A voltage regulator in a closed plastic box on top of a drone needs cooling. Expect about 1 W of loss in flight, with air moving over the box.

Use the centre of the roof opening as datum. The opening is 23.4 mm across by 24.6 mm along the box, through a 2 mm roof. Inside, the box is 36 mm wide. The circuit board lies 4.6 mm below the roof's underside, and a soft thermal pad, 28 mm across by 22 mm along and 2 mm thick, goes on it. The pad should end up squeezed to 1.6 mm.

The sink is inserted from inside before the board and must not fall out through the roof. It should need no screws of its own. 200 a year.

Fins through the roof put the cooling surface in moving air, while a wider base stays inside. The 30 mm base can't pass the 23.4 mm opening, so roof and board trap it without screws. Base thickness follows from the gap: 4.6 - 1.6 = 3 mm.

Seven fins, 1.2 mm thick at 3.6 mm pitch, span 22.8 mm and leave 0.6 mm of play. They are 6.5 mm high, of which 4.5 mm stands above the roof. Their exposed sides give 14 x 4.5 x 24 = 1,512 mm². At an assumed 30 W/m²K, 1 W warms the sink by about 22 K; this needs a test, especially in still air.

The section is constant, so I saw 24 mm lengths from a 6063-T6 profile, then tumble and anodise them.

CAD program (FreeCAD, mm):

```python
"""Heat sink. The origin is the middle of the base's underside, 3 mm below the roof's underside and under the opening's centre; x runs along the box, z up through the roof."""

import FreeCAD as App
import Part
from FreeCAD import Vector

FINS = 7
FIN_T = 1.2
FIN_PITCH = 3.6
FIN_H = 6.5
SINK_L = 24
SINK_W = 30
SINK_T = 3
FINS_W = (FINS - 1) * FIN_PITCH + FIN_T


def sink_section():
    points = [(-SINK_W / 2, 0), (SINK_W / 2, 0), (SINK_W / 2, SINK_T)]
    for k in range(FINS):
        x = FINS_W / 2 - k * FIN_PITCH
        points += [(x, SINK_T), (x, SINK_T + FIN_H), (x - FIN_T, SINK_T + FIN_H), (x - FIN_T, SINK_T)]
    return points + [(-SINK_W / 2, SINK_T)]


points = [Vector(-SINK_L / 2, y, z) for y, z in sink_section()]
section = Part.Face(Part.makePolygon(points + [points[0]]))
sink = section.extrude(Vector(SINK_L, 0, 0))

result = sink
Part.show(result)
```
